Each finger of a motorised hand hinges on one of these; we need 480 a year. Datum is the knuckle pin's axis (3 mm pin), x toward the back of the hand, z up.

- A bronze worm wheel sits fixed on the pin: teeth 16.8 mm across and 5.5 mm wide, with a flat 5.48 mm below the axis that must keep it from turning.
- The finger's two lugs span 13.4 mm. It swings from 18° to 110° from upright and must stop at both ends. Open, its lugs' heels lie flat at z = -5.5, from x = 1.8 to 3.3. Shut, it can rest on its flat palm side, 16 mm wide, 1.5 mm behind the axis line and starting 7.5 mm out from the pin.
- The frame's seat is the plane x = 4.5, with M2.5 threads at z = -14.2 and -19.8, and 1.5 mm dowel holes at y = 2.9, z = -14.2 and -21.
- A doubled 0.6 mm cord leaves the wheel's back at y = 3.8, pulls up to 62 N, and needs adjusting from the palm side.
- A flat motor lead runs down the back at y = -3.3.

Neighbours stand 19 mm away, turned by up to 2° about z, so that they close in toward the palm. Holding load: 1.4 N m.

The wheel must not turn under 1.4 N m, so the fork's floor, 5.5 mm below the pin, bears its flat. Over a 4.5 mm lever that is about 310 N, and any gap lets the finger rock, so the floor is held to ±0.02 mm from the pin's bore.

I mill the block from 7075 in four set-ups. It is 18 mm wide, leaving 1 mm to a neighbour, or about 0.6 mm at the palm side where that one is turned; a 13.6 mm gap clears the lugs and leaves 2.2 mm cheeks. The open finger stands on the floor. The cheeks' tops slope 20° down toward the palm and stop it at 110°.

A 6 mm slot in the floor lets dirt fall from the teeth. No end mill can cut square corners at its inner end from above, so that end is a half circle of 3 mm radius, as a 6 mm cutter leaves it. It reaches x = -7.35, and the wheel's flat ends 1 mm short of it. The cord passes through another slot, under a 2 mm cross pin, to an M4 x 0.5 thread from the palm side, where a hollow screw can tension it.

Two counterbored screw holes and two dowel holes meet the frame. A 2 mm groove takes the lead.

The part in build123d (millimetres):

```python
"""Knuckle block."""

import math
from collections import namedtuple
from build123d import *

FINGER_SHUT = 110
MODULE = 0.7
TEETH = 21
WHEEL_R = MODULE * TEETH / 2
SECTOR_FLAT = 5.5
LEAD_IN = 0.3
PIN_PRESS = 0.02
SMALL_PIN = 1.5
LOCATOR_L, LOCATOR_OUT, LOCATOR_PLAY = 6, 2.2, 0.02
BOSS_X = 1.5
TEETH_SLOT = 6
PIN_D = 3
BLOCK_W, BLOCK_BACK, BLOCK_FRONT, BLOCK_FOOT, BLOCK_GAP, BLOCK_EDGE = 18, 4.5, -13, -23, 13.6, 2
BLOCK_SHOULDER, BLOCK_THROAT = 6, 4.5  # the brow begins this far from the pin, and is the shut finger's stop
BLOCK_SLOT_DEEP, BLOCK_SCREW_Z, BLOCK_SCREW_SEAT = -7, (-14.2, -19.8), -7.5
BLOCK_LOCATORS = ((2.9, -14.2), (2.9, -21))  # y and z
CORD_Y = 3.8
LEAD_Y = -3.3
LEAD_GROOVE = 2
ANCHOR, CORD_SLOT_W, CORD_SLOT_X, CORD_SLOT_FLOOR = (0.8, -8.6), 3, 0.2, -11  # the pin that turns the cord toward its adjuster, and the slot round it
ADJUSTER_D = 4
ADJUSTER_PITCH = 0.5
ADJUSTER_AT = (-3.6, -10)
ADJUSTER_TRAVEL = 1.2
CORD_PIN_SIZE = (2, 14)
BRACKET_TOP = -8.5
PITCH = {1.6: 0.35, 2: 0.4, 2.5: 0.45, 3: 0.5, 4: 0.7}
CLEARANCE = {1.6: 1.8, 2: 2.2, 2.5: 2.7, 3: 3.4, 4: 4.5}
LOW = (Align.CENTER, Align.CENTER, Align.MIN)
UP = (0, 0, 1)
Drilling = namedtuple("Drilling", "at along kind d depth through bore sink fine", defaults=(False, None, 0, None))


def polar(r, angle, z=0):
    return (r * math.cos(math.radians(angle)), r * math.sin(math.radians(angle)), z)


def turned(x, z, bend):
    """A point of a knuckle block's side view, as the finger sees it at a bend."""
    c, s, _ = polar(1, bend)
    return (x * c + z * s, z * c - x * s)


def locator_hole(at, along, depth, through=False, pressed=False):
    return Drilling(at, along, "ream", SMALL_PIN + (-PIN_PRESS if pressed else LOCATOR_PLAY), depth, through, sink=SMALL_PIN + 2 * LEAD_IN)


def drilled(hole):
    """The drill's diameter and its full depth under a reamer or tap."""
    if hole.kind == "tap":
        pitch = hole.fine or PITCH[hole.d]
        return round((hole.d - pitch) * 20) / 20, hole.depth + (0 if hole.through else 2 * pitch)
    if hole.kind == "ream":
        return round(hole.d * 20 - 4) / 20, hole.depth + (0 if hole.through else 0.6)
    return hole.d, hole.depth


def cut_holes(holes):
    """Cuts a list of drillings from the part that is being built."""
    for hole in holes:
        d, deep = drilled(hole)
        with Locations(Plane(hole.at, z_dir=hole.along)):
            Cylinder(hole.d / 2, hole.depth, align=LOW, mode=Mode.SUBTRACT)
            if not hole.through:
                Cylinder(d / 2, deep, align=LOW, mode=Mode.SUBTRACT)
                with Locations((0, 0, deep)):
                    Cone(d / 2, 0, 0.3 * d, align=LOW, mode=Mode.SUBTRACT)
            if hole.bore:
                Cylinder(hole.bore[0] / 2, hole.bore[1], align=LOW, mode=Mode.SUBTRACT)
            if hole.sink:
                Cone(hole.sink / 2, 0, hole.sink / 2, align=LOW, mode=Mode.SUBTRACT)


def outline(points, plane=Plane.XY):
    """A face through corners; a point with a third entry, "arc", is the middle of an arc between its neighbours."""
    with BuildSketch(plane) as sketch:
        with BuildLine():
            ring = [*points, points[0]]
            for k, (a, b) in enumerate(zip(ring, ring[1:])):
                if len(b) == 3:
                    ThreePointArc(a, b[:2], ring[k + 2])
                elif len(a) == 2:
                    Line(a, b)
        make_face()
    return sketch.sketch


def across(points, y0, y1, mode=Mode.ADD):
    """Extrudes a profile of (x, z) from y0 to y1."""
    extrude(outline(points, Plane.XZ.offset(-y0)), y1 - y0, dir=(0, 1, 0), mode=mode)


def slab(x0, x1, y0, y1, z0, z1, mode=Mode.ADD):
    with Locations(((x0 + x1) / 2, (y0 + y1) / 2, (z0 + z1) / 2)):
        Box(abs(x1 - x0), abs(y1 - y0), abs(z1 - z0), mode=mode)


ANCHOR_HOLE = Drilling((ANCHOR[0], BLOCK_W / 2, ANCHOR[1]), (0, -1, 0), "ream", CORD_PIN_SIZE[0], BLOCK_W, True, sink=CORD_PIN_SIZE[0] + 2 * LEAD_IN)
KNUCKLE_PIN_HOLE = Drilling((0, BLOCK_W / 2, 0), (0, -1, 0), "ream", PIN_D - PIN_PRESS, BLOCK_W, True, sink=PIN_D + 2 * LEAD_IN)
BLOCK_SCREW_HOLES = [Drilling((BLOCK_FRONT, 0, z), (1, 0, 0), "drill", CLEARANCE[2.5], BLOCK_BACK - BLOCK_FRONT, True, (4.8, BLOCK_SCREW_SEAT - BLOCK_FRONT)) for z in BLOCK_SCREW_Z]
CHEEK = [(BLOCK_BACK, 0), (0, BLOCK_BACK, "arc"), polar(BLOCK_BACK, 148)[:2]]
BROW = [turned(BOSS_X, z, -FINGER_SHUT) for z in (BLOCK_SHOULDER, (BOSS_X * math.cos(math.radians(FINGER_SHUT)) - BLOCK_FRONT) / math.sin(math.radians(FINGER_SHUT)))]
BLOCK_LOCATOR_HOLES = [locator_hole((BLOCK_BACK, y, z), (-1, 0, 0), LOCATOR_L - LOCATOR_OUT, pressed=True) for y, z in BLOCK_LOCATORS]
BLOCK_ADJUSTER_HOLE, BRACKET_ADJUSTER_HOLE = (Drilling((x, CORD_Y, ADJUSTER_AT[1]), (1, 0, 0), "tap", ADJUSTER_D, ADJUSTER_AT[0] + ADJUSTER_TRAVEL - x, fine=ADJUSTER_PITCH) for x in (BLOCK_FRONT, BRACKET_TOP))


def cut_floor_slot(y, end, width, floor, mouth=BLOCK_BACK):
    """A round-ended slot in the fork's floor, open at the back unless another mouth is given."""
    with BuildSketch(Plane.XY.offset(floor)) as slot:
        SlotCenterPoint((mouth, y), (end, y), width)
    extrude(slot.sketch, -SECTOR_FLAT - floor, dir=UP, mode=Mode.SUBTRACT)


with BuildPart() as block:
    across([*CHEEK, *BROW, (BLOCK_FRONT, BLOCK_FOOT), (BLOCK_BACK, BLOCK_FOOT)], -BLOCK_W / 2, BLOCK_W / 2)
    fillet(block.edges().filter_by(Axis.Y).sort_by_distance((BROW[0][0], 0, BROW[0][1]))[0], BLOCK_THROAT)
    fillet(block.edges().filter_by(Axis.Z).group_by(Axis.X)[0], BLOCK_EDGE)
    slab(-20, 10, -BLOCK_GAP / 2, BLOCK_GAP / 2, -SECTOR_FLAT, 10, Mode.SUBTRACT)
    cut_floor_slot(0, -WHEEL_R - TEETH_SLOT / 2, TEETH_SLOT, BLOCK_SLOT_DEEP, -20)  # dirt falls out here, on the palm side
    slab(BLOCK_BACK - LEAD_GROOVE, 10, LEAD_Y - LEAD_GROOVE / 2, LEAD_Y + LEAD_GROOVE / 2, -30, 0, Mode.SUBTRACT)
    cut_floor_slot(CORD_Y, CORD_SLOT_X, CORD_SLOT_W, CORD_SLOT_FLOOR)
    cut_holes([ANCHOR_HOLE, KNUCKLE_PIN_HOLE, BLOCK_ADJUSTER_HOLE, *BLOCK_SCREW_HOLES, *BLOCK_LOCATOR_HOLES])

result = block.part
```
